Design the bracket that hangs equipment on the side of a manipulator's head. Two per machine, 400 a year: one carries an air receiver, the other a valve cabinet.

- Datum: the axis of a vertical steel tube, 170 mm across, and the upper face of the plate it stands on. The bracket is welded to the tube.
- Equipment: a flat mounting plane 145 mm from the axis, with four M8 screws, 70 mm apart across and 186 mm apart in height. The lower pair is 47 mm above the plate.
- Load: up to 15 kg, centred 60 mm outside that plane.
- An M16 socket screw stands in the plate right behind the bracket, 105 mm from the axis. Its 14 mm key must reach it from above and be turned.
- Above: another flange, 341 mm over the plate, with M16 socket screws from below that also need a 14 mm key. One of them hangs straight over the screw in the plate.

One bend does the job: an upright face for the equipment and a short leg at the top that reaches in to the tube. I laser-cut it from 8 mm S355, 100 mm wide and 266 mm high, and the cut gives the leg a 170.3 mm saddle that fits the tube for welding.

The key for the plate's M16 screw goes in under the top leg, where 255 mm are free above the screw's head. The leg ends 62 mm under the upper flange. The 16 mm head of the screw there leaves 46 mm, too little for either arm of a 14 mm key, so the leg has a 20 mm hole in line with both screws, and the key goes up through it. Two 74 × 42 mm windows in the upright face give room to turn the key, the lower one for the plate's screw and the upper one for the flange's. Both screws are tightened before the equipment covers the windows.

Beside a window only 26 mm of width is left; there the overhanging load's 9.4 N·m makes 34 MPa at most. At the key hole, 15 kg at 100 mm makes 14.7 N·m on 80 × 8 mm, about 17 MPa. That hole's edge is only 7 mm from the bend, which would pull it oval, so it is drilled after bending. The four 9 mm holes are far enough away to be cut flat.

The part in CadQuery (millimetres):

```python
"""Side bracket: one carries the receiver, the other the cabinet.

z = 0 is the mounting plane, and the tube's axis lies at z = 145; y runs up from the lower edge, which is 13 mm above the plate.
"""

import cadquery as cq

CLEAR = {5: 5.5, 6: 6.6, 8: 9, 10: 11, 12: 13.5, 16: 18}  # clearance holes, ISO 273 medium except M16, which has 17.5 there
FIT_UP = 0.3  # round a tube that is welded into a cut hole
COLUMN_D = 170
BOLT_RADIUS = 105
BRACKET_T = 8
BRACKET_WIDTH = 100
BRACKET_HEIGHT = 266
BRACKET_OUT = 145
BRACKET_BEND = 15
BRACKET_LEG = 74
KEY_HOLE_D, KEY_WINDOW, KEY_WINDOWS_AT = 20, (74, 42, 8), (69, 163)  # let a key turn the flange screws behind the bracket
BRACKET_HOLES = [(x, y) for y in (34, 220) for x in (-35, 35)]

t, inner = BRACKET_T, BRACKET_HEIGHT - BRACKET_T
bracket = (
    cq.Workplane("YZ")
    .polyline([(0, 0), (BRACKET_HEIGHT, 0), (BRACKET_HEIGHT, BRACKET_LEG), (inner, BRACKET_LEG), (inner, t), (0, t)])
    .close()
    .extrude(BRACKET_WIDTH / 2, both=True)
)
bracket = bracket.edges(cq.selectors.NearestToPointSelector((0, BRACKET_HEIGHT, 0))).fillet(BRACKET_BEND + t)
bracket = bracket.edges(cq.selectors.NearestToPointSelector((0, inner, t))).fillet(BRACKET_BEND)

bolt_holes = cq.Workplane("XY").pushPoints(BRACKET_HOLES).circle(CLEAR[8] / 2).extrude(t)

leg = cq.Workplane("XZ", origin=(0, BRACKET_HEIGHT, 0))
column_hole = leg.center(0, BRACKET_OUT).circle((COLUMN_D + FIT_UP) / 2).extrude(t + 1)
key_hole = (
    cq.Workplane("XZ", origin=(0, BRACKET_HEIGHT, BRACKET_OUT - BOLT_RADIUS))
    .circle(KEY_HOLE_D / 2)
    .extrude(t + 1)
)

width, height, radius = KEY_WINDOW
key_windows = (
    cq.Workplane("XY")
    .pushPoints([(0, y) for y in KEY_WINDOWS_AT])
    .rect(width, height)
    .extrude(t)
    .edges("|Z")
    .fillet(radius)
)

result = bracket.cut(bolt_holes).cut(column_hole).cut(key_hole).cut(key_windows)
```
